This part closes one end of an inspection robot's welded aluminium tub. It fits between two side walls whose inner faces are 730 mm apart. Measured from the robot's middle and from the ground, the walls' edge runs through (343, 500), (507, 336), (507, 238) and down at 45° to the floor's upturned lip at (439, 170). On top, a flat rim must reach inward to 310 for a 10 mm wide lid gasket that lies from 324 to 334 and pushes down with up to 360 N.

The lid's skirt is held by four M5 screws, 217 mm up the slope from its lower corner, at 105 and 310 mm either side of the middle. A charge socket and a breather, each for a 22.3 mm hole, sit 120 mm up the slope and 120 mm either side. Mud and splashing water must stay out. 100 are needed a year.

The four faces follow one another across the full width, so I fold them from one sheet with three 45° bends. Separate plates would put a weld at every corner, just where water runs. Laser-cutting and folding need no tool of their own for 100 a year.

The sheet is 3 mm 5052-H32, which bends and welds well and matches an aluminium tub. Its bends have a 4 mm inner radius. It is 730 mm wide, to fit between the walls. The chin ends at the floor's lip, so that seam lies on a flat face and not in a bend.

The rim is 33 mm deep, which leaves flat metal on both sides of the gasket. The lid's four holes are 8 mm, for closed M5 clinch nuts: an open nut would let water in along the thread. Socket and breather get plain 22.3 mm holes. The part is painted after welding.

The part in build123d (millimetres):

```python
"""Far end. x and y count from the robot's middle, z from the ground. It is drawn at -X, and turned half round about z into its place."""

from itertools import pairwise
from math import sqrt
from build123d import *

WALL, BEND_R = 3, 4
BODY_L, BODY_W = 1014, 736
NOSE_X = BODY_L / 2
INNER_Y = BODY_W / 2 - WALL
NOSE_LOW, NOSE_HIGH, TUB_TOP = 238, 336, 500
FLOOR_Z, FLOOR_LIP = 150, 20
FLOOR_X, TOP_X = NOSE_X - (NOSE_LOW - FLOOR_Z), NOSE_X - (TUB_TOP - NOSE_HIGH)  # chin and slope lie at 45 degrees
MOUTH_X = 310
SOCKET_Y, VENT_Y, FITTING_UP = 120, -120, 120  # charge socket and vent in the far slope
LID_HOLDS_Y, LID_SCREW_UP = (-310, -105, 105, 310), 217  # the lid's screws, across and up the slope
BUTTON_HOLE = 22.3
BLIND = {4: (6.4, 7.5, 11.2), 5: (8, 9.7, 11.2)}  # closed clinch nuts, for the outer skin
CUT, UPWARD = Mode.SUBTRACT, (Align.CENTER, Align.CENTER, Align.MIN)


def rod(d, z0, z1, mode=Mode.ADD):
    with Locations((0, 0, z0)):
        Cylinder(d / 2, z1 - z0, align=UPWARD, mode=mode)


def holes(places, d, z0, z1):
    with Locations(*places):
        rod(d, z0, z1, CUT)


def folded(plane, corners, thick=WALL, radius=BEND_R):
    """Section of a folded sheet. The corners lie on one face, and the metal is to their left."""
    face = [Vector(c) for c in corners]
    left = [Vector(a.Y - b.Y, b.X - a.X).normalized() for a, b in pairwise(face)]
    back = [p + (a + b) * (thick / (1 + a.dot(b))) for p, a, b in zip(face, left[:1] + left, left + left[-1:])]
    with BuildSketch(plane) as sketch:
        Polygon(*face, *back[::-1], align=None)
        for p, q, (a, b) in zip(face[1:], back[1:], pairwise(left)):
            outer, inner = (p, q) if a.cross(b).Z > 0 else (q, p)
            fillet(sketch.vertices().sort_by_distance(outer)[0], radius + thick)
            fillet(sketch.vertices().sort_by_distance(inner)[0], radius)
    return sketch.sketch


def on_slope(y, up):
    """A place on the outside of the slope, as drawn: x across toward -Y, y up the slope, z out."""
    return Plane((-NOSE_X + up / sqrt(2), y, NOSE_HIGH + up / sqrt(2)), x_dir=(0, -1, 0), z_dir=(-1, 0, 1)).location


LID_SCREWS = [on_slope(y, LID_SCREW_UP) for y in LID_HOLDS_Y]


def end_section():
    """Rim, slope, nose and chin of one end."""
    return folded(Plane.XZ, [(-MOUTH_X, TUB_TOP), (-TOP_X, TUB_TOP), (-NOSE_X, NOSE_HIGH), (-NOSE_X, NOSE_LOW), (-FLOOR_X - FLOOR_LIP, FLOOR_Z + FLOOR_LIP)])


with BuildPart() as end:
    extrude(end_section(), INNER_Y, both=True)
    holes(LID_SCREWS, BLIND[5][0], -WALL, 0)
    holes([on_slope(-SOCKET_Y, FITTING_UP)], BUTTON_HOLE, -WALL, 0)
    holes([on_slope(-VENT_Y, FITTING_UP)], BUTTON_HOLE, -WALL, 0)

result = end.part
```
